Tools bolt to this plate at the moving end of an air cylinder. The datum is its underside, z = 0, on the cylinder's axis.

- A 10 mm piston rod bears on the underside, held by an M5 x 10 screw with a head 8.5 x 3.5 mm.
- Two 5 mm guide rods, 112 mm long, stand at (±12.37, ±12.37), same signs; 109.5 mm must hang below the plate. M3 x 10 screws with heads 5.5 x 3 mm hold them. They must be able to line up with fixed bushes.
- Tool side: M4 threads at (±6.01, ±6.01), same signs, and 4 H7 dowel holes at the opposite signs. No screw may stand proud.
- M4 cap-head screws for mounting the cylinder must drop through at (-11, 11) and (11, -11).
- Loads: 940 N along the axis when the stroke stops, 100 N sideways and 0.2 N m of twist.
- The body below is a 36 mm slotted square; match it.
- Quantity: 1,500 a year.

The outline follows the body, so the plate is a slice of extruded 6061-T6 profile, faced, drilled, reamed, tapped and anodised. Only the holes need machining to place.

Stacking the fasteners gives the thickness of 8 mm. At a guide rod, a socket 2.5 mm deep, a 2 mm floor and a 3.5 mm counterbore sink the M3 head by 0.5 mm and leave 8 mm of screw in the rod. The socket is 5.05 mm wide: it places the rod but lets it shift into line with its bush before the screw is tight.

In the middle a recess 11 mm wide and 5 mm deep sinks the M5 head by 1.5 mm. The 3 mm floor carries the stopping load in shear round the head: 940/(π x 8.5 x 3) = 12 MPa.

Tool threads and dowel holes go right through, so they use the full 8 mm. Two 7.5 mm holes let the heads of M4 mounting screws through.

The part in CadQuery (millimetres):

```python
"""Yoke."""

import math
import cadquery as cq

SIDE = 36
CORNER_R = 5
YOKE_T = 8
EDGE = 0.3  # chamfer of lead-ins
BREAK = 0.2  # chamfer of outlines, hole mouths and thin lands
M3 = (3, 0.5, 2.5, 3.2)
M4 = (4, 0.7, 3.3, 4.5)
M5 = (5, 0.8, 4.2, 5.5)
SLOT_MOUTH = 6
SLOT_W = 7.2
SLOT_DEPTH = 6
SLOT_LIP = 1.8
SLOT_R = 0.5
MOUNT_PITCH = 22
MOUNT_CBORE_D = 7.5
FALLING = [(-MOUNT_PITCH / 2, MOUNT_PITCH / 2), (MOUNT_PITCH / 2, -MOUNT_PITCH / 2)]  # the cap screws' diagonal
GUIDE_SPAN = 35
GUIDE_SOCKET_D, GUIDE_SOCKET_DEPTH = 5.05, 2.5  # under the yoke; the play lets each rod line up with its bush
GUIDE_AT = [(s * GUIDE_SPAN / 2 * math.cos(math.radians(45)), s * GUIDE_SPAN / 2 * math.sin(math.radians(45))) for s in (-1, 1)]
YOKE_RECESS_D, YOKE_RECESS_DEPTH = 11, 5
GUIDE_CBORE_D, GUIDE_CBORE_DEPTH = 6, 3.5
TOOL_CIRCLE = 17
DOWEL_D = 4  # H7, for ISO 2338 pins
TOOL_OFFSET = TOOL_CIRCLE / 2 * math.cos(math.radians(45))
TOOL_THREAD_AT = [(-TOOL_OFFSET, -TOOL_OFFSET), (TOOL_OFFSET, TOOL_OFFSET)]
DOWEL_AT = [(-x, y) for x, y in TOOL_THREAD_AT]


def section(length):
    """The outline of barrel, caps and yoke: a rounded square with three switch slots and a plain port side."""
    under_lip = SLOT_LIP + (SLOT_W - SLOT_MOUTH) / 2
    flank = [(1, SLOT_MOUTH / 2), (-SLOT_LIP, SLOT_MOUTH / 2), (-under_lip, SLOT_W / 2), (-SLOT_DEPTH, SLOT_W / 2)]
    slot = (
        cq.Workplane("XY")
        .polyline(flank + [(x, -y) for x, y in reversed(flank)])
        .close()
        .extrude(length)
        .translate((SIDE / 2, 0, 0))
    )
    outline = cq.Workplane("XY").rect(SIDE, SIDE).extrude(length)
    for angle in (0, 90, 180):
        outline = outline.cut(slot.rotate((0, 0, 0), (0, 0, 1), angle))
    outline = outline.edges("|Z").filter(lambda e: min(abs(e.Center().x), abs(e.Center().y)) < SLOT_W).fillet(SLOT_R)
    return outline.edges("|Z").filter(lambda e: min(abs(e.Center().x), abs(e.Center().y)) > SLOT_W).fillet(CORNER_R)


def stepped_hole(*steps, mouth=BREAK):
    """What a hole of (diameter, depth) steps takes out below z = 0, with a chamfered mouth."""
    points, top = [(0, 0), (steps[0][0] / 2 + mouth, 0)], mouth
    for d, depth in steps:
        points += [(d / 2, -top), (d / 2, -depth)]
        top = depth
    points.append((0, -top))
    return cq.Workplane("XZ").polyline(points).close().revolve(360, (0, 0, 0), (0, 1, 0))


def profile_slice(length):
    """A length of the profile with both outlines chamfered."""
    return section(length).faces("<Z or >Z").edges().chamfer(BREAK)


yoke = profile_slice(YOKE_T)
for places, hole in (
    ([(0, 0)], stepped_hole((YOKE_RECESS_D, YOKE_RECESS_DEPTH), (M5[3], YOKE_T))),
    (GUIDE_AT, stepped_hole((GUIDE_CBORE_D, GUIDE_CBORE_DEPTH), (M3[3], YOKE_T), mouth=EDGE)),
    (FALLING, stepped_hole((MOUNT_CBORE_D, YOKE_T), mouth=EDGE)),
    (TOOL_THREAD_AT, stepped_hole((M4[0], YOKE_T), mouth=EDGE)),
    (DOWEL_AT, stepped_hole((DOWEL_D, YOKE_T), mouth=EDGE)),
):
    for x, y in places:
        yoke = yoke.cut(hole.translate((x, y, YOKE_T)))

socket = stepped_hole((GUIDE_SOCKET_D, GUIDE_SOCKET_DEPTH), mouth=EDGE).rotate((0, 0, 0), (1, 0, 0), 180)
for x, y in GUIDE_AT:
    yoke = yoke.cut(socket.translate((x, y, 0)))

result = yoke
```
